Behind a robot's shoulder, a cast chest holds the plugs between trunk cable and motor leads. Its top is open for service and needs a cover.

Coordinates in mm from the waist axis, X to the rear:
- The milled rim's outline has corners at (75, ±93), (100, ±112), (135, ±78) and (205, ±78), rounded by about 13, 15, 21 and 5. The cover should follow it within 1 mm.
- M4 threads in the rim at (81, ±66), (150, ±72) and (199, ±45).
- A plate inside reaches to 2 below the rim.
- The top should have no projecting screw heads, so that it wipes clean.
- Splashes may seep in; the chest has drains.
- A dealer lifts the cover off by hand.

One per robot, 400 robots a year.

Only 2 mm are free below the rim, so the cover has to be flat, with no ribs or folded edge underneath. It gets its stiffness from thickness: 4 mm of 5052 aluminium, laser cut to the rim's outline. At about 226 cm² it weighs 0.24 kg, a third of the same plate in steel.

The thickness also serves the screws. An M4 countersink is 2.2 mm deep, so 1.8 mm of straight hole remains beneath it and the heads lie flush. The six holes are drilled and countersunk after cutting, each about 6 mm in from the edge.

There is no seal, since the chest drains itself, so none has to be renewed when a dealer opens it.

CAD program (build123d, mm):

```python
"""Chest lid."""

from typing import NamedTuple
from build123d import *

PITCH = {3: 0.5, 4: 0.7, 5: 0.8, 6: 1, 8: 1.25, 10: 1.5, 12: 1.75, 14: 1.5, 16: 2, 20: 1.5, 32: 1.5}  # M14, M20 and M32 are fine threads
CLEAR = {3: 3.4, 4: 4.5, 5: 5.5, 6: 6.6, 8: 9, 10: 11}
CHEST_END = 206
CHEST_W = 158
LID_T = 4
UP = (0, 0, 1)
CUT = Mode.SUBTRACT


class Holes(NamedTuple):
    """Like holes: their mouths, and the way that these look."""
    at: list
    out: tuple
    d: float
    depth: float
    kind: str = "drill"  # drill, flat, tap, ream or sink
    through: bool = False


def tap_drill(d):
    return round(d - PITCH[d] + 0.01, 1)


LID_SCREWS = [(x, side * y) for x, y in ((81, 66), (150, 72), (199, 45)) for side in (-1, 1)]
LID_PASSES = Holes([(*p, LID_T) for p in LID_SCREWS], UP, 4, LID_T, "sink", True)


def outline(*points):
    """A polygon whose corners are (x, y) or (x, y, radius)."""
    with BuildSketch() as sketch:
        Polygon(*[p[:2] for p in points], align=None)
        for x, y, r in [p for p in points if len(p) == 3]:
            fillet(sketch.vertices().sort_by_distance((x, y, 0))[0], r)
    return sketch.sketch


def turned(*profile):
    """A body of revolution about z from its half section, in diameters and levels."""
    with BuildPart() as body:
        with BuildSketch(Plane.XZ):
            Polygon(*[(d / 2, z) for d, z in profile], align=None)
        revolve(axis=Axis.Z)
    return body.part


def drilled_depth(holes):
    """A blind thread or reamed hole is drilled deeper than it is finished."""
    return holes.depth + (0 if holes.through else {"tap": 3 * PITCH.get(holes.d, 0), "ream": 1}.get(holes.kind, 0))


def hole_shape(holes):
    d, depth = holes.d, holes.depth
    if holes.kind == "sink":  # ISO 10642
        return turned((0, 0), (2.24 * d, 0), (CLEAR[d], (CLEAR[d] - 2.24 * d) / 2), (CLEAR[d], -depth), (0, -depth))
    if holes.kind in ("tap", "ream") and not holes.through:
        pilot = tap_drill(d) if holes.kind == "tap" else d - 0.2
        return turned((0, 0), (d, 0), (d, -depth), (pilot, -depth), (pilot, -drilled_depth(holes)), (0, -drilled_depth(holes)))
    return turned((0, 0), (d, 0), (d, -depth), (0, -depth))


def drill(*sets):
    add([shape.moved(Plane(p, z_dir=holes.out).location) for holes, shape in zip(sets, map(hole_shape, sets)) for p in holes.at], mode=CUT)


def chest_outline(inset=0):
    half = [(74, -94, 14), (100, -114, 16), (136, -CHEST_W / 2, 20), (CHEST_END, -CHEST_W / 2, 6)]
    with BuildSketch() as sketch:
        add(outline(*half, *[(x, -y, r) for x, y, r in half[::-1]]))
        if inset:
            offset(amount=-inset)
    return sketch.sketch


with BuildPart() as lid:
    extrude(chest_outline(1), LID_T, dir=UP)
    drill(LID_PASSES)

result = lid.part
```
